A battery cabinet has four upright posts. Three identical braces tie them in pairs across the width and take the screws of the neighbouring covers.

- The posts belong to a welded steel frame; their facing sides are 450 apart.
- Measured from the cabinet's middle, the front panel has holes of 6.6 at −46 and +167. The roof has holes of 6.6 at −167 and +167, over both upper braces. All take M5 screws from outside, whose serrated heads, with bare threads in the brace, also earth panel and roof.
- Panel and roof lie flat on the brace.
- On the front panel, a window begins 31 below the line of the screws.
- Load: half of a roof of about 8 kg, and keeping the frame square.
- Indoors, up to 95% humidity. 3,000 a year.

The brace needs a flat face for the covers, some bending stiffness and threads for M5. A channel 40 wide and 25 deep, folded from 2 mm DC01, gives all three. Its half width of 20 stays clear of the window 31 away.

Two millimetres of sheet hold only 2.5 pitches of M5. I extrude each hole into a collar 2 high, which gives 4 mm, or five pitches. The collars rise inside the channel, so the outer face stays flat.

The panel needs −46 and +167, the roof ±167. With four holes at ±46 and ±167, one part serves all three places, and may be turned end for end. It is punched and tapped flat, folded, and coated with the welded frame. Plugs keep the coat out of the threads: it would jam the screws and break their path to earth.

The model, in FreeCAD:

```python
"""Cross brace, with x from the cabinet's middle.

It lies on the face that takes the covers; under the roof that face is up, behind the panel it looks forward.
"""

import FreeCAD as App
import Part
from FreeCAD import Vector

FRAME_T = 2
M5 = 5
COLLAR_H = 2
OPENING = 450  # clear width of a 19 in rack, EIA-310
POST_IN = OPENING / 2
BRACE_W, BRACE_H = 40, 25
BRACE_HOLES = (-167, -46, 46, 167)


def rounded_block(w, z, top, r):
    """Block along x from z up to top, with its two long bottom edges rounded."""
    block = Part.makeBox(OPENING, w, top - z, Vector(-POST_IN, -w / 2, z))
    edges = [e for e in block.Edges
             if abs(e.CenterOfMass.z - z) < 1e-6 and abs(e.CenterOfMass.x) < 1e-6]
    return block.makeFillet(r, edges)


def channel(w, h, t):
    """Channel of bent sheet, open at the top; the inside radius is t."""
    outside = rounded_block(w, 0, h, 2 * t)
    inside = rounded_block(w - 2 * t, t, h, t)
    return outside.cut(inside)


def collars(sheet, z, d, t, xs, high):
    """Extruded, tapped holes in a sheet; they rise from its face at z."""
    rims = [Part.makeCylinder((d + t) / 2, high, Vector(x, 0, z)) for x in xs]
    holes = [Part.makeCylinder(d / 2, t + high, Vector(x, 0, z - t)) for x in xs]
    return sheet.multiFuse(rims).removeSplitter().cut(holes)


brace = channel(BRACE_W, BRACE_H, FRAME_T)
result = collars(brace, FRAME_T, M5, FRAME_T, BRACE_HOLES, COLLAR_H)
Part.show(result)
```
